The reference side of a pressure sensor is closed by this part, which must stay helium-tight to 1e-9 mbar l/s from vacuum to 310 kPa absolute; 1,000 are made a year. It closes a nickel-alloy ring of 47 mm bore and 52 mm outside, and 4 mm inside the ring's rim it holds down three nested wave springs, 39.2 x 46.6 mm, which push back with 270 N after their last 1.7 mm of travel. A 12.7 x 0.85 mm nickel-alloy tube enters on the axis, two feedthroughs with 5 mm eyelets 4 mm deep stand 14 mm to each side of it, each with a 3.6 mm live contact head below, and at right angles to them two M2.5 screws, 19 mm from the axis, carry a circuit board.

Every sealed joint here has to be welded, so the cover is turned from nickel alloy 625, like its neighbours' metal, then drilled and tapped.

A 46.9 mm spigot reaches 4 mm into the ring. It has entered by 2.3 mm before the springs begin to push, so the cover is already centred when it is pressed down for welding. Its 52 mm flange ends flush with the ring.

The tube stands in a 12.74 mm socket against a 0.5 mm stop. A groove in the inner face leaves a lip 1 mm thick round it, close to the tube's wall, so both melt evenly. The 5 mm feedthrough holes run right through and clear the live heads by 0.7 mm. The screw holes are blind and leave 2.5 mm of metal, so they open no leak.

The cover is 8 mm thick. Pressure and springs give 538 + 270 = 808 N, and across the feedthrough holes 808 x 23.5 / 3π / (24.3 x 7² / 6) = 10 MPa.

CAD program (CadQuery, mm):

```python
"""Reference cover."""

import cadquery as cq

TUBE_D = 12.7
TUBE_WALL = 0.85
TUBE_BORE = TUBE_D - 2 * TUBE_WALL
TUBE_FIT = 12.74
CAPSULE_D = 52
TREPAN_D, TREPAN_W, TREPAN_DEEP, TUBE_STOP = 16.8, 2, 1, 0.5  # a weld lip as thin as the tube, with a stop for the tube's end
LEAD_IN = 0.4
PIN_X = 14
COVER_T = 8
SPIGOT_D = 46.9
SPIGOT_H = 4
EYELET_D = 5
POST_Y = 19
POST_TAP = 4.3
POST_DRILL = 5.5


def turned(*profile):
    """Body of revolution from its (diameter, z) corners."""
    return (
        cq.Workplane("XZ")
        .polyline([(d / 2, z) for d, z in profile])
        .close()
        .revolve(360, (0, 0), (0, 1))
    )


def trepan():
    return (
        cq.Workplane("XY")
        .circle((TREPAN_D + TREPAN_W) / 2)
        .circle((TREPAN_D - TREPAN_W) / 2)
        .extrude(TREPAN_DEEP)
    )


COVER_OUTSIDE = [(SPIGOT_D - 2 * LEAD_IN, 0), (SPIGOT_D, LEAD_IN), (SPIGOT_D, SPIGOT_H), (CAPSULE_D, SPIGOT_H), (CAPSULE_D, COVER_T)]
TUBE_SOCKET = [(TUBE_FIT, COVER_T), (TUBE_FIT, TUBE_STOP), (TUBE_BORE, TUBE_STOP)]
POSTS = [(0, POST_Y), (0, -POST_Y)]

cover = turned((TUBE_BORE, 0), *COVER_OUTSIDE, *TUBE_SOCKET).cut(trepan())
cover = (
    cover.faces(">Z").workplane(origin=(0, 0, COVER_T))
    .pushPoints([(PIN_X, 0), (-PIN_X, 0)])
    .hole(EYELET_D)
)
cover = (
    cover.faces(">Z").workplane(origin=(0, 0, COVER_T))
    .pushPoints(POSTS)
    .hole(2.5, POST_TAP)
)
cover = (
    cover.faces(">Z").workplane(origin=(0, 0, COVER_T))
    .pushPoints(POSTS)
    .hole(2.05, POST_DRILL)
)

result = cover
```
